A 0.4 kW servo in a robot's forearm drives the wrist by a toothed belt, and this plate mounts it so that the belt can be tensioned. The plate lies in a round recess of 106 mm in the forearm, on a floor with four M5 threads at ±12 mm along the belt and ±43 mm across it, from the recess's middle. The servo hangs below, through a window in that floor. It is 60 mm square, with a pilot 50 mm in diameter and 3 high, and four 4.5 mm holes on a 70 mm circle, on the diagonals, in a flange 7 mm thick. Its pulley's hub starts 9 mm above the servo's face. The pulley has 36 teeth of 5 mm pitch, and the belt's middle runs 24 mm above that face. The drive's peak is 1.7 N m. The servo must shift by 1.5 mm either way along the belt. It sits under a sealed cover; 40 a year.

Servo and plate go in as one unit, and the plate then slides in its recess. I make it a ring of 102 mm, which has 2 mm of play all round in the 106 and needs 1.5.

Four slots, 8.5 x 5.5 mm, lie along the belt over the M5 threads, and give the 3 mm of travel. The 50 mm bore takes the servo's pilot and so centres it. It is bored to H7, so that it never comes out too small for the pilot. The servo's screws come from below, so the plate has four M4 threads right through.

It is 6 mm thick: 1.5 diameters of M4 thread, and 3 mm below the pulley's hub. M4 x 12 screws reach 5 mm into it and don't stand out.

The pulley's pitch radius is 36 x 5 / 2π = 28.6 mm, so the peak of 1.7 N m pulls the belt with 59 N. Once it is tensioned, its two strands together pull the servo with about twice that, 120 N, and tip it with 120 x 24 = 2,900 N mm, or 2.9 N m. Over the 24 mm between the M5 screws that is 60 N a screw. With so little to hold, aluminium 6061-T6 is strong enough and saves mass near the wrist. The ring is turned from tube, then slotted and tapped on the mill.

The model, in FreeCAD:

```python
"""J5 motor plate."""

import math
import FreeCAD as App
import Part
from FreeCAD import Vector

CLEARANCE = {5: 5.5}  # ISO 273, medium

SERVO_45 = {"pilot": 50, "pcd": 70, "screw": 4}  # 0.4 kW
J5_PLATE_D = 102
PZ = Vector(0, 0, 1)


def polar(r, angle):
    return r * math.cos(math.radians(angle)), r * math.sin(math.radians(angle))


def ring(pcd, n, start=0):
    return [polar(pcd / 2, start + 360 * k / n) for k in range(n)]


def grid(a, b):
    return [(i * a / 2, j * b / 2) for i, j in ((-1, -1), (1, -1), (1, 1), (-1, 1))]


def slot_face(l, w, at=(0, 0)):
    x, y = at
    r = w / 2
    c = l / 2 - r  # from the middle to the centre of each end
    edges = [
        Part.LineSegment(Vector(x - c, y - r, 0), Vector(x + c, y - r, 0)),
        Part.Arc(Vector(x + c, y - r, 0), Vector(x + c + r, y, 0), Vector(x + c, y + r, 0)),
        Part.LineSegment(Vector(x + c, y + r, 0), Vector(x - c, y + r, 0)),
        Part.Arc(Vector(x - c, y + r, 0), Vector(x - c - r, y, 0), Vector(x - c, y - r, 0)),
    ]
    return Part.Face(Part.Wire([edge.toShape() for edge in edges]))


def tube(bore, od, height, edge=0.5):
    """A tube with all its rims chamfered."""
    body = Part.makeCylinder(od / 2, height).cut(Part.makeCylinder(bore / 2, height))
    rims = [e for e in body.Edges if isinstance(e.Curve, Part.Circle)]
    return body.makeChamfer(edge, rims)


J5_PLATE_SCREWS = grid(24, 86)
J5_PLATE_HOLES = ring(SERVO_45["pcd"], 4, 45)
J5_SLOT = (CLEARANCE[5] + 3, CLEARANCE[5])  # the plate slides to tension the belt


def make_j5_plate():
    plate = tube(SERVO_45["pilot"], J5_PLATE_D, 6)
    cuts = [slot_face(*J5_SLOT, at).extrude(PZ * 6) for at in J5_PLATE_SCREWS]
    cuts += [Part.makeCylinder(SERVO_45["screw"] / 2, 6, Vector(x, y, 0)) for x, y in J5_PLATE_HOLES]
    return plate.cut(cuts)


result = make_j5_plate()
Part.show(result)
```
